- Body and fin of a red weather-vane airplane; it must look like one from the side and help turn the nose into the wind.
- Datum: y aft, z up from the top of the wing root.
- Swivel: a stainless pin, 3.9 mm thick, axis at y = −6, top at z = −4.5. The stake's 12 mm cup ends at z = −16.5.
- Wings: one root flange on each face, y = −42.5 to 32; M3 screws at (−16, −10) and (25, −7).
- Tailplane: 3 mm rivets at (145, 19.5) and (160, 19.5).
- Nose axle at z = 4: a stainless sleeve, 5 mm thick, from y = −116.5 to −108, then an M3 lock nut, 5.5 mm across flats and 4 mm long. The screw ends at y = −103. The propeller's rear face is at y = −115.1; keep 3 mm off.
- A gust gives 4 N from the side.
- At most 80 g; outdoors; 3,000 a year.

One flat profile does the whole job: 0.8 mm galvanised steel, laser cut without a bend, then phosphated and coated red. It weighs about 66 g; 1.0 mm sheet would pass 80 g.

The body runs from y = −111.5, 3.6 mm behind the propeller, to a fin at about y = 181. That puts roughly two thirds of the side area behind the pin.

Under the wing a keel reaches down to z = −15, 1.5 mm above the cup. Its slot is 4 mm wide and ends at z = −4.5, so the pin gets 10.5 mm of seam on each side and a stop for its height.

At the nose, a 5.1 mm gap in a 2.5 mm bar takes the sleeve for welding. The window behind it, 7 × 14 mm, admits the nut from the side.

Screw holes are 3.4 mm and rivet holes 3.3 mm, to leave room for the coat. Three small cut-outs make the cockpit.

The model, in CadQuery:

```python
"""Fuselage."""

from math import radians, sin, tan
import cadquery as cq

SHEET = 0.8
BEND_R = 0.8
SCREW_HOLE = 3.4
TAIL_HOLE = 3.3
SWIVEL_Y = -6  # the stake meets the wing root at mid-chord, just ahead of the whole plane's centre of mass
NOSE_Y, NOSE_Z, NOSE_WINDOW = -111.5, 4, 14
FUSELAGE = [(NOSE_Y, 15, 2), (-104, 15, 6), (-98, 19, 10), (-79, 19.5, 1), (-78, 16.5, 0.5), (-62, 20.5, 80), (-43.5, 22.5, 3),
            (-36, 30, 15), (-10, 34, 120), (55, 34.5, 1400), (143.5, 28.5, 8), (155, 47, 40), (181.5, 56, 2.5), (175, 9, 8),
            (45, -6.5, 500), (-42, -16.5, 200), (-79, -9, 0.5), (-80, -11.5, 1), (-98, -11, 10), (-104, -7, 6), (NOSE_Y, -7, 2)]
COCKPIT = [[(-42.5, 19, 0.5), (-40, 23.5, 0.5), (-39.5, 19, 0.5)],
           [(-38, 19, 0.5), (-38, 24, 1), (-33.5, 26, 0.5), (-33.5, 19, 0.5)],
           [(-32, 19.5, 0.5), (-32, 26, 0.5), (-25.5, 26.5, 1), (-26.5, 19.5, 1)]]
WING_FRONT = -42.5
WING_BACK = 32
WING_FLANGE = 10
KEEL_Z = -15  # under the wing, flanges and belly reach down beside the swivel pin
WING_ROOT = [(WING_BACK, -11, 5), (5, KEEL_Z, 10), (-17, KEEL_Z, 5), (-26, -WING_FLANGE, 5), (WING_FRONT, -WING_FLANGE, 2)]
WING_SCREWS = [(-16, -10), (25, -7)]  # one low enough for key and socket, one behind the trailing edge for a straight driver
TAIL_Z = 25
TAIL_RIVETS = [(145, -5.5), (160, -5.5)]
SEAT_BAR, WINDOW_L, WELD_GAP = 2.5, 7, 0.1
SLEEVE_D = 5
BUSH_BORE = 4
PIN_D = BUSH_BORE - 0.1
PIN_TOP = -4.5


def outline(corners):
    """A closed wire with rounded corners."""
    path = cq.Workplane("YZ")
    for i, (y, z, radius) in enumerate(corners):
        corner = cq.Vector(y, z)
        back = (cq.Vector(*corners[i - 1][:2]) - corner).normalized()
        ahead = (cq.Vector(*corners[(i + 1) % len(corners)][:2]) - corner).normalized()
        half = back.getAngle(ahead) / 2
        start = corner + back * (radius / tan(half))
        path = path.lineTo(start.x, start.y) if i else path.moveTo(start.x, start.y)
        if radius:
            middle = corner + (back + ahead).normalized() * (radius / sin(half) - radius)
            end = corner + ahead * (radius / tan(half))
            path = path.threePointArc((middle.x, middle.y), (end.x, end.y))
    return path.close()


def setback(angle):
    """From the sharp outer corner of a bend to the start of its radius."""
    return (BEND_R + SHEET) * tan(radians(angle / 2))


def axle_seat(y, z, height):
    """The window for the axle's nut, and the gap for the sleeve in the bar ahead of it."""
    window = (
        cq.Workplane("YZ")
        .center(y + SEAT_BAR + WINDOW_L / 2, z)
        .rect(WINDOW_L, height)
        .extrude(SHEET, both=True)
        .edges("|X")
        .fillet(1.5)
    )
    gap = cq.Workplane("YZ").center(y, z).rect(2 * SEAT_BAR + 2, SLEEVE_D + WELD_GAP).extrude(SHEET, both=True)
    return window.union(gap)


def flange(lower_edge, angle):
    back, front, top = lower_edge[0][0], lower_edge[-1][0], -setback(angle)
    return outline([(front, top, 0), (back, top, 0), *lower_edge])


fuselage = (
    outline(FUSELAGE)
    .extrude(SHEET / 2, both=True)
    .union(flange(WING_ROOT, 90).extrude(SHEET / 2, both=True))
)

pin_slot = (
    cq.Workplane("YZ")
    .center(SWIVEL_Y, KEEL_Z)
    .rect(PIN_D + WELD_GAP, 2 * (PIN_TOP - KEEL_Z))
    .extrude(SHEET, both=True)
)
fuselage = fuselage.cut(pin_slot).cut(axle_seat(NOSE_Y, NOSE_Z, NOSE_WINDOW))

for window in COCKPIT:
    fuselage = fuselage.cut(outline(window).extrude(SHEET, both=True))

wing_holes = cq.Workplane("YZ").pushPoints(WING_SCREWS).circle(SCREW_HOLE / 2).extrude(SHEET, both=True)
tail_holes = (
    cq.Workplane("YZ")
    .center(0, TAIL_Z)
    .pushPoints(TAIL_RIVETS)
    .circle(TAIL_HOLE / 2)
    .extrude(SHEET, both=True)
)

result = fuselage.cut(wing_holes).cut(tail_holes)
```
